At the front of a robot's wrist, the tool mount turns in a bearing. We need the part that holds that bearing in its housing and gives the mount's seal a surface to run on.

Zero is the housing's front face, 112 mm across, with six M4 threads on a 99 mm circle and an O-ring of 105 mm bore and 1.5 mm cord in a groove 0.8 mm deep. The bearing's outer ring, 86 mm across and 79 inside at its face, stands 2 mm out of the housing and must be clamped firmly. The inner ring, 77 mm across and flush with the outer one, turns with the mount. The mount's hub is 76 mm across. Its seal, 2.4 mm wide, sits 6.5 mm out and needs a 76.5 mm track. From 12 mm out the mount widens to 100 mm.

The tool's weight tilts the bearing with 22 Nm. The mount turns at up to 560 degrees/s, in dust and cold mist. Annual quantity: 200.

The ring has two jobs on one axis, clamping and sealing, so it is turned, with both surfaces true to each other. I choose 6061 for low weight at the end of the arm.

A shallow recess, 86.04 mm across, fits over the standing bearing ring and centres the part. Its floor presses on the bearing's outer ring only: inside 80 mm it lies 1 mm deeper, clear of the turning inner ring. The outer face stays 0.4 mm off the housing, so the screws always clamp the bearing, even one that is slightly narrow. The O-ring closes that gap.

The 76.5 mm bore is the seal's track. At 560 degrees/s the lip slides at 0.37 m/s, which would wear bare aluminium, so the part is anodised. A 0.8 mm chamfer leads the lip in.

The ring ends 11 mm out, 1 mm short of the tool mount. The six M4 heads sit in counterbores 5 mm deep, clear of the turning disc. A 3 mm hole in the rim serves as a zero mark.

The part in build123d (millimetres):

```python
"""Nose ring. Z points out of the housing, whose front face lies at height 60."""

import math
from build123d import *

def sin(degrees):
    return math.sin(math.radians(degrees))


def cos(degrees):
    return math.cos(math.radians(degrees))


def tan(degrees):
    return math.tan(math.radians(degrees))


def polar(radius, angle, centre=(0, 0)):
    return (centre[0] + radius * cos(angle), centre[1] + radius * sin(angle))


def circle_of(count, radius, start=0, centre=(0, 0)):
    return [polar(radius, start + 360 * k / count, centre) for k in range(count)]


PLAY = 0.02
SEAL_GAP = 0.25  # between a rotary seal's carrier and its track
NIP = 0.4  # the outer face stands so far off the housing, so that the screws clamp even a narrow bearing
ZERO_MARK = (3, 3)  # a hole on each side of every axis' seam; a two-pin gauge lines them up to set the revolution counter
RING_PILOT = 2  # the bearing stands so far out of its seat, and centres the ring that clamps it
NOSE_FACE, NOSE_RADIUS = 62, 56
NOSE_SEAM = NOSE_FACE - RING_PILOT
NOSE_SCREWS = circle_of(6, 49.5)
ON_TOP, HANGING = (Align.CENTER, Align.CENTER, Align.MIN), (Align.CENTER, Align.CENTER, Align.MAX)


def level(z):
    return Plane.XY.offset(z)


def broken(corners):
    """An outline with its corners broken, as (x, y, radius of the arc that ends there); a left turn has a positive radius."""
    points = []
    for before, here, after in zip(corners[-1:] + corners[:-1], corners, corners[1:] + corners[:1]):
        if len(here) == 2:
            points.append((*here, 0))
            continue
        corner, size = Vector(here[:2]), here[2]
        back, on = ((Vector(other[:2]) - corner).normalized() for other in (before, after))
        leg = size if size > 0 else -size / tan(back.get_angle(on) / 2)
        first, second = corner + back * leg, corner + on * leg
        points += [(first.X, first.Y, 0), (second.X, second.Y, 0 if size > 0 else math.copysign(size, on.cross(back).Z))]
    return points


def outline(corners, plane=Plane.XZ):
    points = broken(corners)
    with BuildSketch(plane) as sketch:
        with BuildLine():
            for start, end in zip(points[-1:] + points[:-1], points):
                if end[2]:
                    RadiusArc(start[:2], end[:2], -end[2])
                else:
                    Line(start[:2], end[:2])
        make_face()
    return sketch.sketch


def holes(plane, spots, diameter, depth, counterbore=None):
    """Holes that go depth into the plane's face, or out of it if negative; counterbore is (diameter, depth)."""
    with Locations(plane), Locations(*spots):
        for across, deep in [(diameter, abs(depth)), *([counterbore] if counterbore else [])]:
            Cylinder(across / 2, deep, align=HANGING if depth > 0 else ON_TOP, mode=Mode.SUBTRACT)


def radial(radius, angle, z, aside=0):
    """A plane that looks away from the Z axis."""
    return Plane((*polar(radius, angle, polar(aside, angle + 90)), z), x_dir=(0, 0, 1), z_dir=(*polar(1, angle), 0))


def zero_marks(*planes):
    for plane in planes:
        holes(plane.offset(1), [(0, 0)], ZERO_MARK[0], ZERO_MARK[1] + 1)


THIN = 8  # width and section of the thin bearings
FLANGE_SEAT = 35  # crossed-roller bearing 70 x 86 x 8
FLANGE_HUB = 38
NOSE_END = NOSE_FACE + 9
NOSE_RING = [(40, NOSE_FACE), (FLANGE_SEAT + THIN + PLAY, NOSE_FACE), (FLANGE_SEAT + THIN + PLAY, NOSE_SEAM + NIP, 0.3), (NOSE_RADIUS, NOSE_SEAM + NIP, 0.3), (NOSE_RADIUS, NOSE_END, 1.5),
             (FLANGE_HUB + SEAL_GAP, NOSE_END, 0.8), (FLANGE_HUB + SEAL_GAP, NOSE_FACE + 1), (40, NOSE_FACE + 1)]
NOSE_MARK = radial(NOSE_RADIUS, 30, NOSE_END - 5)

with BuildPart() as ring:
    revolve(outline(NOSE_RING))
    holes(level(NOSE_END), NOSE_SCREWS, 4.5, NOSE_END - NOSE_SEAM, (7.5, 5))
    zero_marks(NOSE_MARK)

result = ring.part
```
